Under the nose of a camera drone hangs a fork in which the camera head is tilted by hand from level to straight down and stays where it is put; 100,000 are needed a year. Taking the tilt axis as datum, the frame's flat underside is 11.8 mm above it, with screw pilots 14.2 mm to each side and 8.2 mm behind, tongues that reach down to 2.1 mm above the axis at 11.1 to 12.3 mm from the middle, and two keys 3 mm long whose inner faces are 13.6 mm from the middle; the head is 20.4 mm wide, reaches 7.5 mm behind and 6.2 mm below the axis, swings its corners within 9.7 mm and its lower rear edge, which is rounded to 6.3 mm, within 7.5 mm, and has 4 mm trunnions that end 12.5 mm from the middle, each with an O-ring of 1 mm cord. The head's flat cable runs back, just below the axis, into the frame's keel, whose front is 11.8 mm behind the axis. The pods of the folded arms, 24 mm across, come to rest 30 mm to each side and 19 mm behind, and the part is seen from in front.

Friction must hold the head, so the gap between cheek and head matters most. The cheeks stand 11 mm from the middle and leave 0.8 mm, which squeezes the 1 mm rings by 20%. Thin cheeks would spread under that. Each has a core open at the top, where the frame's key stands against the inner wall and backs it up.

I mould the cradle in ABS and paint it to match the body. The trunnion slots are 4.2 mm wide and open at the top, so the head drops in before the cradle goes onto the frame, whose tongues then close the slots.

A bar 1.2 mm thick joins the cheeks 10.1 mm behind the axis, just outside the head's swing. It carries two stops that meet the head's rear face at level. Two more, low on the cheeks, meet its underside when it looks straight down.

The screws sit in wells from below. The cheeks are ribbed outside, and their outer ribs end 2 mm higher.

The model, in CadQuery:

```python
"""Camera cradle, in the drone's coordinates: Z is up, the front faces -Y, the drone's left is +X, and the tilt axis lies at y = -63.5, z = 19.5."""

import math
import cadquery as cq

WALL = 1.2
DRAFT = 0.6  # ribs, bosses and hidden walls
SHUT_OFF = 3  # edges along which the halves of a mould shut on each other
CLEAR = 1.6
HEAD_ROOM = 3
PLAY = 0.2  # across a moulded running fit
END_PLAY = 0.1
DECK_Z = 31.3
BODY_HALF = 19.5
TILT_Y = -63.5
TILT_Z = 19.5
HEAD_W, HEAD_H, HEAD_DEPTH = 20.4, 12.4, 7.5
TRUNNION_D, TRUNNION_END, FRICTION_GAP = 4, 12.5, 0.8  # an O-ring 4 x 1 is squeezed in the gap
CHEEK_X, CHEEK_Z = HEAD_W / 2 + FRICTION_GAP, 13.2
CRADLE_PLAN = [(10.4, -68.2), (13.6, -68.2, 1.2), (13.9, -65.2, 0.3), (14.7, -66.7, 0.6), (16.7, -66.7, 1.2), (16.7, -62.6, 0.3), (17.4, -61.8, 0.6), (17.4, -52.2, 1.5)]
CRADLE_STEP = (14, 2)  # beyond this, its ribs are shorter by so much
CRADLE_SCREW = (14.2, -55.3)
CHEEK_CORE, CHEEK_CORE_Z = (13.7, 15.5, TILT_Y - 0.6, TILT_Y + 5.2), TILT_Z - (TRUNNION_D + PLAY) / 2  # at its floor
LEVEL_STOP_X, DOWN_STOP_X = (4.2, 5.3), 8


def slope(angle):
    return math.tan(math.radians(angle))


def both(half):
    """A whole plan from its left half."""
    return [*half, *((-p[0], *p[1:]) for p in reversed(half))]


def flipped(shape):
    """The shape, and its twin on the other side."""
    return shape.mirror("YZ", union=True)


def rectangle(x0, x1, y0, y1):
    return [(x0, y0), (x1, y0), (x1, y1), (x0, y1)]


def outline(plan, z=0, inset=0):
    """The plan's wire at height z, moved inward by inset."""
    points = [cq.Vector(p[0], p[1], z) for p in plan]
    hand = math.copysign(1, sum(a.cross(b).z for a, b in zip(points, points[1:] + points[:1])))
    corners = []
    for k, point in enumerate(points):
        a, b = (point - points[k - 1]).normalized(), (points[(k + 1) % len(points)] - point).normalized()
        point = point + cq.Vector(0, 0, hand).cross(a + b) * (inset / (1 + a.dot(b)))
        r = max(plan[k][2] - inset * math.copysign(1, hand * a.cross(b).z), 0.15) if len(plan[k]) > 2 else 0
        half = a.getAngle(b) / 2
        corners.append([point - a * (r * math.tan(half)), point + (b - a).normalized() * (r * (1 / math.cos(half) - 1)), point + b * (r * math.tan(half))] if r else [point])
    edges = []
    for corner, following in zip(corners, corners[1:] + corners[:1]):
        if len(corner) > 1:
            edges.append(cq.Edge.makeThreePointArc(*corner))
        edges.append(cq.Edge.makeLine(corner[-1], following[0]))
    return cq.Wire.assembleEdges(edges)


def stack(plan, levels):
    """Ruled through the plan at each (z, inset)."""
    return cq.Workplane(obj=cq.Solid.makeLoft([outline(plan, z, inset) for z, inset in levels], True))


def prism(plan, root, tip, true_at):
    """The plan from height root to height tip, narrowing toward the tip; it has its size at true_at."""
    lean = math.copysign(slope(DRAFT), tip - root)
    return stack(plan, [(z, (z - true_at) * lean) for z in (root, tip)])


def rib(x0, x1, y0, y1, root, tip):
    """A drafted block, measured at its tip."""
    return prism(rectangle(x0, x1, y0, y1), root, tip, true_at=tip)


def block(x0, x1, y0, y1, z0, z1):
    return cq.Workplane(origin=(x0, y0, z0)).box(x1 - x0, y1 - y0, z1 - z0, centered=False)


def post(x, y, d, root, tip):
    """A drafted boss or cored hole, d across at its tip."""
    high = abs(tip - root)
    return cq.Workplane(obj=cq.Solid.makeCone(d / 2 + high * slope(DRAFT), d / 2, high, cq.Vector(x, y, root), cq.Vector(0, 0, tip - root)))


def rod(x, y, d, z0, z1):
    return cq.Workplane(origin=(x, y, z0)).circle(d / 2).extrude(z1 - z0)


CRADLE_BAR_Y, CRADLE_BAR_Z = TILT_Y + 10.1, TILT_Z + 2.6


def cheek_flare(y, top, way):
    """Bevels the cheeks' inner edges from y on, that way along Y and below top, so that their crease leans as a shut-off must."""
    x, spread = CHEEK_X + (top - TILT_Z) * slope(DRAFT), math.tan(2 * math.atan2(slope(DRAFT), slope(SHUT_OFF)))
    return prism(both([(x + k * spread, y + k * way) for k in (2, -2)]), CHEEK_Z - 1, top, true_at=top)


half = TRUNNION_D / 2 + PLAY / 2
bar = prism(rectangle(-BODY_HALF, BODY_HALF, CRADLE_BAR_Y, -30), CRADLE_BAR_Z, DECK_Z + 2, true_at=CRADLE_BAR_Z)
gap = prism(rectangle(-CHEEK_X, CHEEK_X, -80, -40), DECK_Z + 1, CHEEK_Z - 1, true_at=TILT_Z)
cradle = (
    stack(both(CRADLE_PLAN), [(DECK_Z, -0.1), (CHEEK_Z + 0.5, 0.1), (CHEEK_Z, 0.25)])
    .cut(gap.cut(bar))
    .cut(flipped(rib(CRADLE_STEP[0], BODY_HALF, -80, -40, CHEEK_Z - 1, CHEEK_Z + CRADLE_STEP[1])))
    .cut(cheek_flare(CRADLE_PLAN[0][1], DECK_Z, -1))
    .cut(cheek_flare(CRADLE_BAR_Y, CRADLE_BAR_Z, 1))
)

# the stops for level on the cross bar, and the stops for straight down
level_stop = block(*LEVEL_STOP_X, TILT_Y + HEAD_DEPTH, CRADLE_BAR_Y + 0.5, CRADLE_BAR_Z, CRADLE_BAR_Z + 2.4)
down_stop = block(DOWN_STOP_X, CHEEK_X + 0.5, TILT_Y + HEAD_H / 2 - 0.06, CRADLE_BAR_Y - 1, CHEEK_Z, CHEEK_Z + 1.3)
cradle = cradle.union(flipped(level_stop)).union(flipped(down_stop))

# trunnion slots and cored cheeks
slot = prism(rectangle(CHEEK_X - 1, TRUNNION_END + END_PLAY, TILT_Y - half, TILT_Y + half), DECK_Z + 1, TILT_Z, true_at=TILT_Z)
seat = cq.Workplane("YZ", origin=(CHEEK_X - 1, TILT_Y, TILT_Z)).circle(half).extrude(TRUNNION_END + END_PLAY - CHEEK_X + 1)
cradle = (
    cradle.cut(flipped(slot))
    .cut(flipped(seat))
    .cut(flipped(rib(*CHEEK_CORE, DECK_Z + 1, CHEEK_CORE_Z)))
    .cut(flipped(rib(12.3, *CHEEK_CORE[1:], CHEEK_Z - 1, CHEEK_CORE_Z - WALL)))
)

# the sunk seats of the screws' heads, and the clearance holes above them
cradle = (
    cradle.cut(flipped(post(*CRADLE_SCREW, HEAD_ROOM, CHEEK_Z - 1, DECK_Z - WALL)))
    .cut(flipped(rod(*CRADLE_SCREW, CLEAR, DECK_Z - WALL, DECK_Z + 1)))
)

result = cradle
```
